A technician pulls a blower module out of a running switch by this piece, with up to 150 N straight outward. It is hooked with a finger, often in a dark aisle, in exhaust air of 50 °C or more.

It stands on a steel faceplate 1 mm thick, which has two 3.8 mm holes 33 mm apart on a level line. Both can be reached from behind before the module is closed. Take the point midway between them, on the plate's front, as datum. The piece may reach 35 mm into the aisle. Keep it within 23 mm to either side, since a thumb screw stands to the right and the air outlet to the left, and within 10 mm above and below.

Large plastic parts must be UL 94 V-0, and a tool may have one side action. Yearly need: 50,000.

A finger under 150 N wants a broad, round-edged bow, so I mould a U in PC-ABS V0. The bow is 8.5 mm wide and 10.5 mm thick with 1 mm edge radii. The opening is 24.5 mm wide and 20.7 mm deep, and the whole reaches 29.3 mm.

Solid, the bow would sink as it cools. A channel from below and six pockets from above core it out, leaving a 1.8 mm web between side walls of about 2 mm. As a straight beam across 33 mm it carries 1,240 N mm, which gives about 11 MPa, low for this plastic.

The tool parts at half thickness, with 1° of draft each way. Thread-forming screws come through the plate from behind into pilot holes 2.8 mm wide and 9.5 mm deep. Both holes point the same way, so the one permitted slide forms them.

The model, in CadQuery:

```python
"""Handle. A U about its parting plane, with its feet at y = 0."""

import math

import cadquery as cq

HANDLE_R, HANDLE_LEG, HANDLE_W, HANDLE_T, HANDLE_EDGE = 16.5, 8.5, 8.5, 10.5, 1
POCKETS, POCKET, POCKET_R, POCKET_DEPTH, POCKET_WEB = 6, 4.2, 0.8, 3, 1.8
MARK_D, MARK_Y, MARK_DEPTH = 4.6, 6, 0.3
HANDLE_PILOT = 2.8
HANDLE_PILOT_L = 9.5
DRAFT = 1


def handle_pilots():
    pilot = cq.Solid.makeCone(HANDLE_PILOT / 2, HANDLE_PILOT / 2 - 0.1, HANDLE_PILOT_L)
    return (
        cq.Workplane("XZ")
        .pushPoints([(side * HANDLE_R, 0) for side in (-1, 1)])
        .eachpoint(lambda loc: pilot.moved(loc), True)
    )


def handle_channel():
    def polar(r, angle):
        return r * math.cos(math.radians(angle)), r * math.sin(math.radians(angle))

    start, end = 180 + 90 / POCKETS, 360 - 90 / POCKETS
    far, near = HANDLE_R + POCKET / 2, HANDLE_R - POCKET / 2
    return (  # cores the bow out from below
        cq.Workplane("XY", origin=(0, -HANDLE_LEG, -HANDLE_T / 2))
        .moveTo(*polar(far, start))
        .threePointArc(polar(far, 270), polar(far, end))
        .tangentArcPoint(polar(near, end), relative=False)
        .threePointArc(polar(near, 270), polar(near, start))
        .tangentArcPoint(polar(far, start), relative=False)
        .close()
        .extrude(HANDLE_T - POCKET_DEPTH - POCKET_WEB, taper=2 * DRAFT)
    )


def handle_pockets():
    pocket = (
        cq.Workplane("XY")
        .placeSketch(cq.Sketch().rect(POCKET, POCKET).vertices().fillet(POCKET_R))
        .extrude(-POCKET_DEPTH, taper=2 * DRAFT)
        .val()
    )
    return (
        cq.Workplane("XY", origin=(0, -HANDLE_LEG, HANDLE_T / 2))
        .polarArray(HANDLE_R, 180 + 90 / POCKETS, 180 / POCKETS, POCKETS, fill=False)
        .eachpoint(lambda loc: pocket.moved(loc), True)
    )


outer, inner = HANDLE_R + HANDLE_W / 2, HANDLE_R - HANDLE_W / 2
opening = (
    cq.Workplane("XY")
    .slot2D(2 * (HANDLE_LEG + inner), 2 * inner, 90)
    .extrude(HANDLE_T / 2, taper=-DRAFT)
)
marks = (
    cq.Workplane("XY", origin=(0, 0, HANDLE_T / 2))
    .pushPoints([(side * HANDLE_R, -MARK_Y) for side in (-1, 1)])
    .circle(MARK_D / 2)
    .extrude(-MARK_DEPTH)
)
handle = (
    cq.Workplane("XY")
    .slot2D(2 * (HANDLE_LEG + outer), 2 * outer, 90)
    .extrude(HANDLE_T / 2, taper=DRAFT)
    .cut(opening)
    .faces(">Z")
    .edges()
    .fillet(HANDLE_EDGE)
    .cut(cq.Workplane("XY").box(4 * outer, 4 * outer, 4 * outer, centered=(True, False, True)))
    .mirror("XY", union=True)
    .cut(handle_channel())
    .cut(handle_pockets())
    .cut(marks)
    .cut(handle_pilots())
)

result = handle
```
